Inside an ion pump, −7 kV has to get from a replaceable feedthrough to the cathode terminal. This part makes that link, and carries the connector that the feedthrough's rod screws into from below.

The datum is the middle of the terminal's level top, which is 30 mm wide and 8 mm deep. The connector, 8 mm across, hangs with its axis 34.5 mm outward and 42 mm sideways, and its top level with the terminal. From 13.5 mm outward the way there is an earthed tube of 16 mm bore, with its axis 0.75 mm above the terminal. Keep 3 mm clear in it.

The rod is tightened with 1 Nm. Its point then stands 1.2 mm above the connector, where it is 2.3 mm thick, and gas trapped in the thread must get out there. As the flange is bolted down, its gasket gives by 0.7 mm and the connector rises with the rod. The part must still spring after bakes at 350 °C. We build 400 pumps a year.

It should be stiff against twisting by the rod, yet soft up and down. A flat strip is both: at 8 × 1.5 mm it is (8 / 1.5)² = 28 times as stiff on edge as on the flat. The 1 Nm acts on edge, and gives 1000 / (1.5 × 8² / 6) = 63 MPa in the strip. The 0.7 mm rise bends it on the flat.

Alloy 625 keeps its spring through the bakes. The strip is laser cut to its L shape, so it needs no folding. One leg runs 42 mm sideways from the terminal and the other 34.5 mm out along the tube's axis. The inner corner has a 1.5 mm radius.

In the tube its edges keep 8 − √(4² + 0.75²) = 3.9 mm from the earthed wall.

The outer end is rounded to 8 mm, like the connector welded under it. A 4.2 mm hole there clears the rod's point and vents the thread.

The part in OpenSCAD (millimetres):

```openscad
// Lead. A leaf from the cathode terminal into the port; the hole vents the connector under its end.

$fn = 96;

STRIP_R = 1.5;
CATHODE_SCREW_X = 98.5;
PORT_X = -133;
PORT_Y = 42;
LEAD_W = 8;
LEAD_T = 1.5;
LEAD_HOLE = 4.2;
LEAD_END = [PORT_X + CATHODE_SCREW_X, PORT_Y];
eps = 0.01;

// Points of an arc about c, from angle a to angle b.
function arc(c, r, a, b, n = $fn / 4) =
    [for (i = [0 : n]) let (t = a + (b - a) * i / n) c + r * [cos(t), sin(t)]];

// A strip from the origin up y, bent to run along -x to the point end; radius is the inside one.
module bent_strip(end, thick, radius) {
    bend = [-radius - thick / 2, end[1] - radius - thick / 2];
    polygon(concat(
        [[thick / 2, 0]],
        arc(bend, radius + thick, 0, 90),
        [end + [0, thick / 2], end - [0, thick / 2]],
        arc(bend, radius, 90, 0),
        [[-thick / 2, 0]]
    ));
}

module lead() {
    difference() {
        linear_extrude(LEAD_T)
            union() {
                bent_strip(LEAD_END, LEAD_W, STRIP_R);
                translate(LEAD_END) circle(LEAD_W / 2);
            }
        translate([LEAD_END[0], LEAD_END[1], -eps])
            cylinder(h = LEAD_T + 2 * eps, r = LEAD_HOLE / 2);
    }
}

lead();
```
